A hand-tightened screw cap closes the filler of a drone's spray tank, and a ring must seal it when the liquid sloshes. The neck's mouth is a flat rim, 70 mm inside and 76 mm outside. The cap's flat ceiling is 80.6 mm across above an 80 x 3 mm internal thread, and the ring should stay in the cap when it is taken off. Pressure is low, because a breather opens at 0.003 bar. The ring meets crop chemicals, grit and sun, and is turned against the rim at every refill. One is fitted to each machine, 200 a year.

With almost no pressure to hold, a flat ring is enough, and a moulded section would need a tool for only 200 pieces. I cut it by laser from EPDM sheet, which stands water-based sprays and weather.

The ring is 80 mm outside and 70 mm inside. Its bore matches the neck's, so the whole 3 mm rim bears on it. Its outside is larger than the crests of the cap's thread, which keep it from falling out.

At 2 mm thick it can be squeezed to about 1.7 mm, or 15%, by hand. That takes up small waves in the rim.

The part in CadQuery (millimetres):

```python
"""Filler seal."""

import cadquery as cq

NECK_WALL = 5
FILLER_D = 80
SEAL_T = 2

d = FILLER_D
wall = NECK_WALL
length = SEAL_T

result = cq.Workplane("XY").circle(d / 2).circle(d / 2 - wall).extrude(length)
```
